In a small toy car, this part makes both front wheels steer together. Heights count from the floor, lengths from the midpoint between the two steering arms' eyes. The eyes are 3.2 mm holes, 32 mm to each side, from 4.5 to 8.3 mm high; they swing 20° each way on a radius of 12 mm. A sector with a 3.2 mm slot drives the part 3 mm ahead of the midpoint, and covers 2.4 to 5.0 mm. A centring spring's two legs, of 0.7 mm wire, come from ahead at 4.4 and 8.6 mm high. They straddle a point 15 mm to the left, where their inner faces are 6.6 mm apart, and must press on the part from both sides. The spring is dropped on from above with its legs crossed. The sector pushes with 2.6 N, each leg with about 1.5 N. Production is 50,000 a year.

Forces are tiny and space is tight, so shape follows the heights. A flat bar, 5 mm wide, has 0.2 mm of play over the floor. It is 2 mm thick under the sector, which leaves 0.2 mm there, and 3.4 mm toward the ends, where there is room for stiffness.

Three upright pegs of 3 mm do the linking: one for each eye, and one on a short tongue for the sector's slot. With 0.2 mm of play they need no fasteners, and chamfered tips find their holes. Small shoulders round the outer pegs stop 0.2 mm below the arms.

For the spring a blade stands up, 2 mm thick and about 6.6 mm across, so that both legs touch it at straight. Above the legs it narrows to a sloping roof, which parts them as the spring is pressed down.

Acetal slides on the floor and in the slot without grease. Every feature draws straight up or down, so a mould of two halves makes the part. For this the roof is only 0.9 mm thick: at 1.2 mm its four lower corners would overhang the tapered blade by 0.06 mm.

The model, in FreeCAD:

```python
"""Tie bar. The origin is under its middle, on its underside, 0.2 mm above the floor; the sector's peg stands on a tongue ahead of it.

x runs aft and y to the right. Heights named _Z count from the road, 21.6 mm below the floor; SPRING_AT and SPRING_X count from the midpoint between the kingpins, 12 mm ahead of the origin.
"""

from math import cos, radians, sin, tan
import FreeCAD as App
import Part
from FreeCAD import Vector

DRAFT = 0.6
TYRE_D = 56
AXLE_Z = TYRE_D / 2
BELLY_Z = 20
FLOOR = 1.6
FLOOR_Z = BELLY_Z + FLOOR
RUN, LEAD_IN = 0.2, 0.4  # play and entry chamfer of the platform's moulded pivots
KINGPIN_Y = 32
STEER_ARM = 12
SECTOR_ARM = 9
PEG_D = 3
TIE_Z, TIE_H, TIE_W = FLOOR_Z + RUN, 2, 5
TIE_MIDDLE, TIE_END_H = 18, 3.4  # it is low under the sector, and high outside it
SECTOR_Z = 24
SECTOR_H = 2.6
ARM_H = 3.8
SPRING_AT, SPRING_Z, SPRING_WIRE, SPRING_R = (-11, -15), 26, 0.7, 2.8
SPRING_TURNS = 5
SPRING_PITCH = 0.75
SPRING_CROSS = 16
SIDES = (-1, 1)

SPRING_X = SPRING_AT[0] + SPRING_R / sin(radians(SPRING_CROSS))  # where the legs cross
SPRING_ANGLE = 360 * SPRING_TURNS + 180 + 2 * SPRING_CROSS
SPRING_TOP = SPRING_Z + SPRING_PITCH * SPRING_ANGLE / 360


def slot_wire(a, b, d, z):
    a, b = Vector(a[0], a[1], z), Vector(b[0], b[1], z)
    along = (b - a).normalize() * (d / 2)
    across = Vector(-along.y, along.x, 0)
    return Part.Wire([
        Part.LineSegment(a - across, b - across).toShape(),
        Part.Arc(b - across, b + along, b + across).toShape(),
        Part.LineSegment(b + across, a + across).toShape(),
        Part.Arc(a + across, a - along, a - across).toShape(),
    ])


def raised(a, b, d, z):
    """A slot-shaped block from the first z up to the second, narrowing as it goes."""
    top_d = d - 2 * (z[1] - z[0]) * tan(radians(DRAFT))
    return Part.makeLoft([slot_wire(a, b, d, z[0]), slot_wire(a, b, top_d, z[1])], True, True)


def post(at, d, z):
    """A round boss, or a cored hole, from the first z to the second."""
    high = z[1] - z[0]
    return Part.makeCone(d / 2, d / 2 - high * tan(radians(DRAFT)), high, Vector(at[0], at[1], z[0]))


def peg(at, d, z):
    """An upright pin without draft, chamfered at its second z."""
    shoulder = z[1] - LEAD_IN
    pin = Part.makeCylinder(d / 2, shoulder - z[0], Vector(at[0], at[1], z[0]))
    return pin.fuse(Part.makeCone(d / 2, d / 2 - LEAD_IN, LEAD_IN, Vector(at[0], at[1], shoulder)))


def spring_gap(x):
    """How far each leg of the centring spring lies from a point between them."""
    return (x - SPRING_X) * sin(radians(SPRING_CROSS)) - SPRING_WIRE / 2


blade, middle_peg = (spring_gap(STEER_ARM) - 0.97) / cos(radians(SPRING_CROSS)), (SECTOR_ARM - STEER_ARM, 0)
blade_top = SPRING_TOP + 1 - TIE_Z

bar = Part.Face(slot_wire((0, -KINGPIN_Y), (0, KINGPIN_Y), TIE_W, 0)).extrude(Vector(0, 0, TIE_H))
tongue = Part.Face(slot_wire(middle_peg, (-1, 0), TIE_W + 1, 0)).extrude(Vector(0, 0, TIE_H))
part = bar.fuse(tongue).removeSplitter()

for side in SIDES:
    kingpin = (0, side * KINGPIN_Y)
    part = part.fuse(raised((0, side * (TIE_MIDDLE / 2 + 0.5)), kingpin, TIE_W - 0.2, (TIE_H, TIE_END_H)))
    part = part.fuse(post(kingpin, TIE_W - 0.5, (TIE_END_H, AXLE_Z - ARM_H / 2 - RUN - TIE_Z)))
    part = part.fuse(peg(kingpin, PEG_D, (TIE_END_H, AXLE_Z + ARM_H / 2 + LEAD_IN - TIE_Z)))
    part = part.cut(post(kingpin, 1.8, (0, TIE_END_H)))

part = part.fuse(peg(middle_peg, PEG_D, (TIE_H, SECTOR_Z + SECTOR_H + LEAD_IN - TIE_Z)))
part = part.fuse(raised((0, SPRING_AT[1] - blade), (0, SPRING_AT[1] + blade), 2, (TIE_END_H, blade_top)))

roof = [Vector(-0.45, SPRING_AT[1] + y, z) for y, z in ((-blade - 0.8, blade_top), (blade + 0.8, blade_top), (0.5, blade_top + 3), (-0.5, blade_top + 3))]
part = part.fuse(Part.Face(Part.makePolygon(roof + roof[:1])).extrude(Vector(0.9, 0, 0)))  # its sloping top parts the spring's legs as they go on; so thin, its lower corners stay within the drafted blade

result = part.removeSplitter()
Part.show(result)
```
